The gates of a machine guard are frames round a clear pane, and this is their horizontal member, 900 a year. It fits between two slotted uprights, 40 mm square, whose facing sides are 475.5 mm apart. Their slots are 8.2 mm wide with lips 4.5 mm thick, and an M8 screw head can lie behind the lips, reached by a key through the upright. The pane is 6 mm thick, in a rubber channel made for an 8 mm slot, and its edge stands 11 mm inside the member's face. Some members also carry a door switch's plate on one M6 screw, placed on assembly.

Everything that meets this member wants a slot: the pane on one side, the switch plate on another. Catalogue 6063 profile, 40 x 40 mm with a slot in each face, offers all of them and lies flush with the uprights. It is sawn to 475.5 mm.

The slot is 12.5 mm deep, so the pane's edge at 11 mm keeps 1.5 mm of rubber under it. The switch plate's nut slides to wherever the switch needs it.

The profile's core hole is 6.8 mm, the tapping size for M8, so the ends are tapped without drilling. The threads are 22 mm deep. An M8 x 20 screw loses 4.5 mm in the upright's lip and holds on 15.5 mm. One screw at each end is enough, since the pane in its slot keeps the member from turning.

CAD program (build123d, mm):

```python
"""Gate rail."""

from functools import cache
from build123d import *

CELL_D = 1200
DOOR_GAP = 3
PROFILE_W, SLOT_W, SLOT_LIP, SLOT_ROOM, SLOT_DEPTH, CORE_D = 40, 8.2, 4.5, 20, 12.5, 6.8
HIGH = (Align.CENTER, Align.CENTER, Align.MAX)
X = Vector(1, 0, 0)
Z = Vector(0, 0, 1)
ORIGIN = [(0, 0)]


def turned(point, angle):
    return tuple(Vector(point).rotate(Axis.Z, angle))[:2]


def shifted(points, by):
    return [(x + by[0], y + by[1]) for x, y in points]


def level(z):
    """A face that looks up, at that height."""
    return Plane.XY.offset(z)


def under(z):
    """A face that looks down, at that height; its y runs against the piece's."""
    return Plane((0, 0, z), X, -Z)


def holes(face, points, d, depth, lead_in=0):
    """Holes into a face. A thread is drawn at its major diameter."""
    with Locations(face), Locations(*points):
        Cylinder(d / 2, depth, align=HIGH, mode=Mode.SUBTRACT)
        if lead_in:
            Cone(d / 2, d / 2 + lead_in, lead_in, align=HIGH, mode=Mode.SUBTRACT)


HALF = PROFILE_W / 2
GUARD_D = CELL_D - 2 * PROFILE_W
GATE_W = GUARD_D / 2 - 1.5 * DOOR_GAP
GATE_RAIL_L = GATE_W - 2 * PROFILE_W
END_THREAD_L = 22


def slot_outline(face, width, lip, room, depth):
    """A T-slot that opens at y = face."""
    shoulder = face - lip - (depth - lip) * 0.3
    right = [(width / 2, face + 1), (width / 2, face - lip), (room / 2, face - lip), (room / 2, shoulder), (room / 2 - (shoulder - face + depth), face - depth)]
    return [(-x, y) for x, y in right] + right[::-1]


@cache
def guard_section(cells=1):
    """Slotted profile 40 x 40 or 40 x 80, slot 8."""
    cores = [(0, PROFILE_W * (k - (cells - 1) / 2)) for k in range(cells)]
    slot = slot_outline(HALF, SLOT_W, SLOT_LIP, SLOT_ROOM, SLOT_DEPTH)
    with BuildSketch() as section:
        RectangleRounded(PROFILE_W, cells * PROFILE_W, 2)
        for core, angle in [(c, a) for c in cores for a in (90, 270)] + [(cores[-1], 0), (cores[0], 180)]:
            Polygon(*shifted([turned(p, angle) for p in slot], core), align=None, mode=Mode.SUBTRACT)
        with Locations(*cores):
            Circle(CORE_D / 2, mode=Mode.SUBTRACT)
        with GridLocations(PROFILE_W - 10, cells * PROFILE_W - 10, 2, 2):
            Rectangle(6, 6, mode=Mode.SUBTRACT)
        if cells > 1:
            Polygon((-17, -7), (-10, -7), (-4, -12.5), (4, -12.5), (10, -7), (17, -7), (17, 7), (10, 7), (4, 12.5), (-4, 12.5), (-10, 7), (-17, 7), align=None, mode=Mode.SUBTRACT)
    return section.sketch


def tap_ends(length, ends=(0, 1), depth=END_THREAD_L):
    for end in ends:
        holes(level(length) if end else under(0), ORIGIN, 8, depth)


@cache
def make_gate_rail():
    with BuildPart() as rail:
        extrude(guard_section(), GATE_RAIL_L)
        tap_ends(GATE_RAIL_L)
    return rail.part


result = make_gate_rail()
```
